Inside a pitman's head, ten balls run round a crank pin, held between two rings. The upper ring is a screwed cap that sets the play. Design the lower one; 20,000 a year.

Datum: the plane of the ball centres, on the pin's axis.
- Balls 4 mm, on a 7.1 mm radius. The pin's groove holds them from inside.
- The head's pocket is 23 mm across, with its floor 5 mm below the datum and a 14.5 mm hole through the floor. The bent 11 mm crank passes through that hole.
- The cap's skirt ends 1 mm below the datum, has a 19.5 mm bore and must be free to move down as wear is taken up.
- The cap's race touches the balls at 45 degrees from above.
- The most loaded ball presses outward with about 205 N.

To balance the cap, this ring touches the balls at 45 degrees from below. Its cone runs from 7.25 to 9.2 mm radius and the balls meet it at about 8.5 mm, well inside both edges. The 14.5 mm bore matches the hole in the head, so the crank passes both alike.

The pocket and the skirt give the outside its step. A flange 22.9 mm across and 2 mm thick centres the ring on the floor. Above it the body narrows to 19 mm and stands inside the skirt. That leaves 2 mm between flange and skirt, and about 1.2 mm between the body's top and the cap's race, for taking up wear.

The wall beside the cone is only 2.25 mm thick at most, so I harden it right through rather than give it a case: 100Cr6, turned from bar, oil-quenched to 60 HRC. Only the cone is ground, since only the cone carries the balls.

The part in FreeCAD (millimetres):

```python
"""Race washer."""

from math import sqrt
import FreeCAD as App
import Part
from FreeCAD import Vector

BALL_D = 4
TRACK_R = 7.1
RACE_PLAY = 0.02
EYE_HOLE, EYE_FLOOR, WASHER_D, WASHER_FLANGE = 14.5, -5, 19, 2
CAP_D = 24
VEE = TRACK_R + (BALL_D / 2 + RACE_PLAY) * sqrt(2)  # radius at which the two races would meet

RACE_IN, RACE_OUT = EYE_HOLE / 2, WASHER_D / 2 - 0.3
WASHER_PROFILE = [(RACE_IN, EYE_FLOOR), (RACE_IN, RACE_IN - VEE), (RACE_OUT, RACE_OUT - VEE), (WASHER_D / 2, RACE_OUT - VEE), (WASHER_D / 2, EYE_FLOOR + WASHER_FLANGE),
                  (CAP_D / 2 - 0.55, EYE_FLOOR + WASHER_FLANGE), (CAP_D / 2 - 0.55, EYE_FLOOR)]

points = [Vector(r, 0, z) for r, z in WASHER_PROFILE]
profile = Part.Face(Part.makePolygon(points + points[:1]))
washer = profile.revolve(Vector(0, 0, 0), Vector(0, 0, 1), 360)

result = washer
Part.show(result)
```
